A camera head hangs between two drums, and each drum hangs on one leg of a tubular yoke. The lug gives the leg a flat face to which the drum is screwed.

Heights count upward from the head's tilt axis; sideways sizes from the leg's axis.

- Leg: 6061 tube, 15.875 mm outside, vertical, ending at 32 mm.
- The drum has a pocket, open at the top, from 29.5 mm upward. It is 42 mm wide fore and aft and 20 mm deep, with 5 mm corner radii. Its outer wall, 9.5 mm outboard, is the face to bear on.
- M4 countersunk screws come through that wall at 36.5 mm, 12.5 mm to the front and rear.
- Worst load on each screw: about 320 N across it.
- The bearing face must be true to the yoke's mounting, although the yoke is bent and joined by heat.
- 120 a year.

The lug is welded round the leg, so it is 6061 like the tube, milled as a block 20.5 x 40 mm and 21.5 mm high with a 16.1 mm bore. Of the 20.5 mm, 1.5 mm is stock on the outer face, which leaves 19 mm when it is cut off after welding: the lug may stand up to 1 mm too far inboard, and the face must still clean up.

Only the outer face has to be accurate. It is faced and tapped after welding, measured from the yoke's mounting, so the errors of bend and weld are cut away. The other faces have 1 mm of play in the pocket, which sealant fills, and so they can't force the drum out of line.

The upright corners are cut off by 5 mm to pass the pocket's radii, and a 1 mm chamfer on the lower edge leads the lug in. These are finished sizes: on the block the two outer corners are cut off by 6.5 mm, of which facing takes 1.5 mm, and the outer face's lower edge is chamfered after facing.

The two M4 threads are 10 mm deep, more than twice the screw's diameter, as suits aluminium. They stand 12.5 mm out, which leaves about 2.4 mm between thread and bore. Toward the cut corner only 0.5 mm is left at the mouth, but the corner slopes away at 45 degrees. On a lug welded 1 mm too far inboard and 1 mm off to the front or rear, one thread breaks out there over its first 1.5 mm; the rest of it is whole.

The model, in FreeCAD:

```python
"""Arch lug. Welded round a leg, which runs along z.
z = 0 is the lug's lower end, 30.5 mm above the tilt axis, and +x points outboard. Drawn as finished, without the stock."""

import FreeCAD as App
import Part
from FreeCAD import Vector

PITCH = {2: 0.4, 3: 0.5, 4: 0.7, 5: 0.8, 6: 1, 8: 1.25, 10: 1.5, 12: 1.75}
CORE = {2: 1.6, 3: 2.5, 4: 3.3, 5: 4.2, 6: 5, 8: 6.8, 10: 8.5}
LEG_LUG = (19, 40, 21.5)
LEG_FROM = 30.5
LEG_CORNER = 5
LEG_LEAD = 1
LEG_SCREWS, LEG_TAP = [(36.5, -12.5), (36.5, 12.5)], 10  # from the tilt axis
LEG_BORE = 16.1
UP = Vector(0, 0, 1)
RIGHT = Vector(1, 0, 0)


def at(x, y, z, way=UP):
    """A place whose z axis points along way."""
    return App.Placement(Vector(x, y, z), App.Rotation(UP, way))


def half_section(*corner_list):
    """Half the section of a round piece. Corners are (diameter, z)."""
    points = [Vector(d / 2, 0, z) for d, z in corner_list]
    return Part.Face(Part.makePolygon(points + points[:1]))


def tap_drill_depth(size, depth):
    return depth + 2.5 * PITCH[size]


def blind_thread(size, depth):
    """A tapped blind hole along -z, with the tap drill's run-out and point."""
    floor = -tap_drill_depth(size, depth)
    section = half_section((0, 0), (0, floor - 0.3 * CORE[size]), (CORE[size], floor), (CORE[size], -depth), (size, -depth), (size, 0))
    return section.revolve(Vector(0, 0, 0), UP, 360)


def lug_outline(stock=0):
    """stock: what is left on the drum's side, +x, until the yoke is welded."""
    thick, wide, _ = LEG_LUG
    half = [(-thick / 2, wide / 2 - LEG_CORNER), (LEG_CORNER - thick / 2, wide / 2), (thick / 2 - LEG_CORNER, wide / 2), (thick / 2 + stock, wide / 2 - LEG_CORNER - stock)]
    points = [Vector(x, -y, 0) for x, y in half] + [Vector(x, y, 0) for x, y in half[::-1]]
    return Part.Face(Part.makePolygon(points + points[:1]))


lug = lug_outline().extrude(Vector(0, 0, LEG_LUG[2]))
lug = lug.makeChamfer(LEG_LEAD, [e for e in lug.Edges if e.CenterOfMass.z < 0.01])
lug = lug.cut(Part.makeCylinder(LEG_BORE / 2, LEG_LUG[2]))
for z, y in LEG_SCREWS:
    place = at(LEG_LUG[0] / 2, y, z - LEG_FROM, RIGHT)
    lug = lug.cut(blind_thread(4, LEG_TAP).transformed(place.toMatrix()))

result = lug
Part.show(result)
```
